A small desktop robot arm of about 0.74 kg needs a stand that carries its turning column 18 mm above the bench; 2,000 are needed a year, for dry indoor use. Taking the turning axis at bench level as datum, the column's fixed hub rests at 18 mm on a flat foot 33 mm across, with a 20 mm spigot below it and four M3 threads on a 26 mm circle, at 0, 90, 180 and 270 degrees, whose screws are driven from below. Four M4 screws hold the stand to the bench within 90 x 110 mm, it takes 1.2 N m of tipping and 1.0 N m of twist, and screw heads on the turning part sweep round at 19 mm height out to a radius of 28.3 mm.

The hub needs a flat, raised seat that is open underneath, so I fold a deck, two walls and four feet from one laser-cut blank of 1.9 mm 5052-H32. The deck's top is at 18 mm and stays flat, which leaves 1 mm under the sweeping screw heads. A 20.2 mm hole centres the spigot, and four 3.4 mm holes pass the M3 screws.

The feet turn outward to 97 mm overall, where a driver reaches them from above. Their slots are 11 x 4.5 mm and let an M4 screw sit 3.5 mm either way along the base. Slot centres are 58.5 mm apart lengthwise, so 1.2 N m pulls with about 20 N on a pair of screws. Between the feet the wall edges stop 0.6 mm above the bench, so only the feet touch it. A 28 mm slot along each deck bend leaves 13 mm to fold at either end.

The part in CadQuery (millimetres):

```python
"""Base."""

import math

import cadquery as cq

T = 1.9
BEND_R = T  # inside radius of every bend
BEND = BEND_R + T  # from a bend's outer corner to the flat
RELIEF = 1.6  # width of the notch beside a bend
M3_CLEAR = 3.4
BASE_H, BASE_W = 18, 69
BASE_FRONT, BASE_REAR = -42, 36.5
DECK_FRONT, DECK_REAR = -19.5, 34.5
DECK_SLOT = 28
WALL_EDGE = 0.6  # lower edge of a wall between its feet
WALL_NOSE = [(BASE_FRONT, 7), (-38.5, 9), (-25.5, 16.5), (DECK_FRONT - RELIEF, 16.5)]
WALL_HEEL_Z = 10
WALL_HOLE, WALL_HOLE_D = (-30, 10), 3
FOOT_L, FOOT_OUT, FOOT_R = 20, 14, 5
FOOT_SLOT, FOOT_SLOT_W, FOOT_SLOT_OUT = 11, 4.5, 8.2  # for M4 bench screws
FOOT_RELIEF = 9
FEET_X = (BASE_FRONT + FOOT_L / 2, BASE_REAR - FOOT_L / 2)
HUB_SPIGOT_D = 20
HUB_SCREW_R = 13
DECK_HOLE = HUB_SPIGOT_D + 0.2
HUB_SCREWS = [(HUB_SCREW_R, 0), (0, HUB_SCREW_R), (-HUB_SCREW_R, 0), (0, -HUB_SCREW_R)]
Y = cq.Vector(0, 1, 0)
Z = cq.Vector(0, 0, 1)


def side_plane(y):
    """An upright plane at y, with x to the rear and the sketch's y up; it extrudes toward -y."""
    return cq.Workplane("XZ", origin=(0, y, 0))


def bend(centre, a, b, length, start=0, sweep=90):
    """A bend about centre, from direction a toward b, with its length centred on centre."""

    def at(radius, angle):
        angle = math.radians(angle)
        return (radius * math.cos(angle), radius * math.sin(angle))

    mid, end = start + sweep / 2, start + sweep
    return (
        cq.Workplane(cq.Plane(origin=centre, xDir=a, normal=a.cross(b)))
        .moveTo(*at(BEND_R, start))
        .threePointArc(at(BEND_R, mid), at(BEND_R, end))
        .lineTo(*at(BEND, end))
        .threePointArc(at(BEND, mid), at(BEND, start))
        .close()
        .extrude(length / 2, both=True)
    )


half, deck_mid = BASE_W / 2, (DECK_FRONT + DECK_REAR) / 2
inner = (BASE_FRONT + FOOT_L, BASE_REAR - FOOT_L)

# wall
side = (
    side_plane(half)
    .moveTo(BASE_FRONT, BEND)
    .lineTo(*WALL_NOSE[0])
    .lineTo(*WALL_NOSE[1])
    .lineTo(*WALL_NOSE[2])
    .lineTo(*WALL_NOSE[3])
    .lineTo(DECK_FRONT - RELIEF, BASE_H - BEND)
    .threePointArc((DECK_FRONT - RELIEF / 2, BASE_H - BEND - RELIEF / 2), (DECK_FRONT, BASE_H - BEND))
    .lineTo(DECK_REAR, BASE_H - BEND)
    .lineTo(BASE_REAR, WALL_HEEL_Z)
    .lineTo(BASE_REAR, BEND)
    .lineTo(inner[1], BEND)
    .threePointArc((inner[1] - RELIEF / 2, BEND + RELIEF / 2), (inner[1] - RELIEF, BEND))
    .lineTo(inner[1] - RELIEF, WALL_EDGE)
    .lineTo(inner[0] + RELIEF, WALL_EDGE)
    .lineTo(inner[0] + RELIEF, BEND)
    .threePointArc((inner[0] + RELIEF / 2, BEND + RELIEF / 2), (inner[0], BEND))
    .close()
    .pushPoints([WALL_HOLE])
    .circle(WALL_HOLE_D / 2)
    .extrude(T)
)
side = side.cut(
    side_plane(half).pushPoints([(deck_mid, BASE_H - BEND)]).slot2D(DECK_SLOT, RELIEF).extrude(T)
)

deck_centre = (deck_mid, half - BEND, BASE_H - BEND)
deck_bend = bend(deck_centre, Y, Z, DECK_REAR - DECK_FRONT)
deck_bend = deck_bend.cut(bend(deck_centre, Y, Z, DECK_SLOT))  # slot along the bend
side = side.union(deck_bend)

for x in FEET_X:
    foot_centre = (x, half + BEND_R, BEND)
    foot_bend = bend(foot_centre, -Y, -Z, FOOT_L).cut(
        bend(foot_centre, -Y, -Z, FOOT_RELIEF, 22.5, 45)
    )
    foot = (
        cq.Workplane("XY", origin=(x, half + BEND_R, 0))
        .box(FOOT_L, FOOT_OUT - BEND_R, T, centered=(True, False, False))
        .edges("|Z and >Y")
        .fillet(FOOT_R)
        .cut(
            cq.Workplane("XY", origin=(x, half + FOOT_SLOT_OUT, 0))
            .slot2D(FOOT_SLOT, FOOT_SLOT_W)
            .extrude(T)
        )
    )
    side = side.union(foot_bend).union(foot)

# deck
deck = (
    cq.Workplane("XY", origin=(0, 0, BASE_H - T))
    .pushPoints([(deck_mid, 0)])
    .rect(DECK_REAR - DECK_FRONT, BASE_W - 2 * BEND)
    .pushPoints([(0, 0)])
    .circle(DECK_HOLE / 2)
    .pushPoints(HUB_SCREWS)
    .circle(M3_CLEAR / 2)
    .extrude(T)
)
deck = deck.cut(
    cq.Workplane("XY", origin=(0, 0, BASE_H - T))
    .pushPoints([(deck_mid, half - BEND), (deck_mid, BEND - half)])
    .slot2D(DECK_SLOT, RELIEF)
    .extrude(T)
)

result = deck.union(side).union(side.mirror("XZ"))
```
